At the right side of an excavator's engine bay, one upright stands on the deck, carries the front end of a hood rail whose top lies 1,100 mm above the deck, and serves as the edge for two panels that meet on its outer face. Measured rearward from the upright's centreline, a fixed 3 mm cover ends at +7 mm and is held by two M8 × 16 screws at −8 mm, 300 and 750 mm above the deck, while a slamming door begins at +13 mm and latches on a keeper welded to the upright. The hood above begins at +3 mm, and nothing roofs the upright ahead of that. The rail is 60 mm square, nobody can reach behind the face once the bay is closed, and 100 are needed a year.

Two panels share one face, so it needs width on both sides of the joint. A 60 mm square tube gives the cover 37 mm of lap and the door 17 mm, and matches the rail that butts against it. It is sawn to 1,100 mm and welded in.

The screws can't have nuts, as nobody gets behind them, so the wall must hold the thread. A 5 mm wall would give M8 only four turns. With 8 mm it gets a full diameter, and no weld nuts or inserts are needed. The screws pass 3 mm of cover and still reach through the wall.

The tube's corners are rounded by 16 mm, which leaves a flat strip 14 mm to each side of the centreline. The holes at −8 mm lie wholly in it. Of the laps, 21 mm of the cover's but only 1 mm of the door's rest on the flat. The corner falls away by just 0.3 mm in the next 3 mm, so the door's edge still has its stop. Mild steel S235 is enough for panels and a hood.

An open tube would catch rain, as 25 of its mouth's 44 mm lie ahead of the hood. The water would stand on the deck inside the tube, and rust or freeze there. So before the upright is welded in, its mouth is closed with a 4 mm plate, 43 mm square with corners rounded by 8 mm. The plate is welded all round and ground flush with the top, as the bay's front bulkhead crosses it. The program draws tube, plate and weld as one.

CAD program (CadQuery, mm):

```python
"""Tapped post."""

import cadquery as cq

TAIL_X = 3120
SEAM = 8
DECK_Z = 1500
POST = 60
TAPPED_WALL = 8
CAP_T = 4  # the plate that keeps rain out of the tube
RAIL_TOP = 2600
HOOD_END = TAIL_X - SEAM
POST_X = (220, 1312, HOOD_END - POST / 2)

SIDE_COVER_SCREWS = [(POST_X[1] - 8, z) for z in (1800, 2250)]
side = POST
length = RAIL_TOP - DECK_Z
d = 8
stations = [(x - POST_X[1], z - DECK_Z) for x, z in SIDE_COVER_SCREWS]
wall = TAPPED_WALL
mouth = side / 2 - wall


def rounded_bar(width, height, r):
    return cq.Workplane("XY").rect(width, width).extrude(height).edges("|Z").fillet(r)


tube = rounded_bar(side, length, 2 * wall).cut(rounded_bar(2 * mouth, length, wall))
cap = rounded_bar(2 * mouth, CAP_T, wall).translate((0, 0, length - CAP_T))  # a 43 mm plate; its weld fills the gap to the walls
screw_holes = cq.Workplane("XZ").pushPoints(stations).circle(d / 2).extrude(-side)

result = tube.union(cap).cut(screw_holes)
```
